Filtered water leaves a carbon block through this part, which also keeps unfiltered water out. Take z = 0 at the block's upper end.

The block is 42 mm outside with a 14 mm bore, porous, and never separated from the part again. Above it, the filter head has a 12.7 mm seal bore from z = 25 to z = 40, with a lead-in 1.5 long, for a 9 x 2 O-ring. The block sits in a housing of 49 mm bore. Four ribs there leave a circle of 46.2 mm for the part's edge, to grip it, and their toes come down to z = 2 to hold it.

Outside is water at up to 6.9 bar; inside it may fall to nothing when the faucet runs. That difference lifts the element by up to 87 N. Yearly need: 100,000.

I choose ABS because hot-melt adhesive holds it better than polypropylene, and the bond to the block is what keeps the two waters apart. A skirt reaches 6 mm down the block, with 0.35 mm all round for the glue and a chamfered mouth.

The disc is 2 mm thick, so its top meets the toes at z = 2. Its edge is about 46.5 mm across, a light press between the ribs.

A nipple rises to z = 35. The O-ring groove is centred at z = 30, 5 mm inside the seal bore, on a 9.3 mm root that stretches the ring slightly. The bore narrows to 5.5 mm at the tip, which leaves about 1.8 mm of wall under the groove. That is a thick wall for its radius, so outside pressure stresses it most at the bore, by only 2 × 0.69 × 4.65² / (4.65² − 2.8²) = 2.2 MPa.

In the injection mould the core forms skirt and bore, and two slides form the groove.

CAD program (OpenSCAD, mm):

```openscad
// Outlet cap.

$fn = 96;

DRAFT = 0.6;
NIPPLE_D = 9.3;
THIN_GLAND = 1.7;
THIN_GROOVE = 2.7;
LEAD_IN = 0.8;
LEAD_IN_L = 1.5;
SEAL_PLAY = 0.15;
NIPPLE_BORE = NIPPLE_D / 2 + THIN_GLAND;
NIPPLE_SEAL_Z = 15;
SEAL_TO_TIP = 5;
OUTLET_BORE = 5.5;
BLOCK_R = 21;
BLOCK_TOP = -15;
END_T = 2;
END_SKIRT = 6;
GLUE = 0.35;
eps = 0.01;

function lean(height, angle = DRAFT) = abs(height) * tan(angle);

// A solid of revolution about Z through [radius, height] points.
module turned(points) {
    rotate_extrude() polygon(points);
}

// A drafted core pin, d across at its tip, that runs out past both ends by eps.
module post(d, root, tip) {
    root_r = d / 2 + lean(tip - root);
    turned([
        [0, root - eps],
        [root_r, root - eps],
        [root_r, root],
        [d / 2, tip],
        [d / 2, tip + eps],
        [0, tip + eps],
    ]);
}

// The room of an O-ring groove, as a ring to cut.
module groove(root_r, z, width) {
    turned([
        [root_r, z - width / 2],
        [root_r + 4, z - width / 2 - 0.3],
        [root_r + 4, z + width / 2 + 0.3],
        [root_r, z + width / 2],
    ]);
}

// The disc and skirt that are bonded over an end of the carbon block, at z = 0.
module end_cup(way) {
    r = BLOCK_R + GLUE;
    edge = -way * END_SKIRT;
    turned([
        [0, 0],
        [r, 0],
        [r + 0.1, edge + way * LEAD_IN_L],
        [r + LEAD_IN, edge],
        [r + END_T, edge],
        [r + END_T - 0.15, way * END_T],
        [0, way * END_T],
    ]);
}

seal = NIPPLE_SEAL_Z - BLOCK_TOP;
tip = seal + SEAL_TO_TIP;
land = NIPPLE_BORE - SEAL_PLAY;

module nipple() {
    root_r = land + lean(seal - END_T);
    turned([
        [0, END_T - eps],
        [root_r, END_T - eps],
        [root_r, END_T],
        [land - lean(SEAL_TO_TIP), tip - LEAD_IN_L],
        [land - LEAD_IN, tip],
        [0, tip],
    ]);
}

module cap() {
    difference() {
        union() {
            end_cup(1);
            nipple();
        }
        groove(NIPPLE_D / 2, seal, THIN_GROOVE);
        post(OUTLET_BORE, 0, tip);
    }
}

cap();
```
